Inside a round camera housing, a zoom camera of 75 g has to hang from a ledge and look out forwards. It must come out towards the front for service.

Origin: the housing's axis.
- Housing: mouth 55 mm, narrowing to 44 mm at the ledge, with M2 threads in the ledge at (±24.5, 0).
- Camera: 30 x 30 mm body behind the ledge's plane, with M2 threads in its front at (±11.5, ±11.5). Its lens, 24 mm across, passes forwards.
- A lead with a bush of 8 mm must pass forwards beside the lens, 19.5 mm from the axis on the y axis.
- Knocks from driving; dry gas.
- 200 a year.

Everything that this part touches lies in one plane, so a flat disc is enough. It is laser cut from 2 mm 304 sheet, with no bending or machining.

The disc is 54.6 mm across, which leaves 0.2 mm all round in the mouth and lets it rest on the ledge. The lens passes a 24.4 mm hole. Four 2.4 mm holes take the camera's screws and two take the ledge's. All the screws go in from the front, so camera and plate come out together once the outer two are undone.

The lead needs one 8 mm hole, but the disc has two, on opposite sides. That makes it symmetrical, and on the ledge the disc itself can't be the wrong way round. The camera still can: its four screws fit the disc at every quarter turn, and the two together fit the ledge either way up. So the picture is checked for its upright before the housing is closed. Between lens and lead hole 3.3 mm of steel remains, and 1.6 mm outside the ledge's screws, which is ample for a 75 g camera.

CAD program (OpenSCAD, mm):

```openscad
// Camera plate.

$fn = 96;

SIDES = [-1, 1];
CLEAR_2 = 2.4;  // M2, ISO 273 medium
MINI_PLATE = 2;
BARREL_MOUTH = 55;
ZOOM_SCREW = 11.5;
ZOOM_LENS_D = 24;
ZOOM_PLATE_SCREW_R = 24.5;
ZOOM_WAY_D = 8;
ZOOM_SCREWS = [for (s = SIDES, t = SIDES) [s * ZOOM_SCREW, t * ZOOM_SCREW]];
ZOOM_WAYS = [for (s = SIDES) [0, s * 19.5]];
PLATE_SCREWS = [for (s = SIDES) [s * ZOOM_PLATE_SCREW_R, 0]];

module holes(points, d) {
    for (p = points)
        translate(p) circle(d = d);
}

linear_extrude(MINI_PLATE)
    difference() {
        circle(BARREL_MOUTH / 2 - 0.2);
        circle(ZOOM_LENS_D / 2 + 0.2);
        holes(ZOOM_WAYS, ZOOM_WAY_D);
        holes(concat(ZOOM_SCREWS, PLATE_SCREWS), CLEAR_2);
    }
```
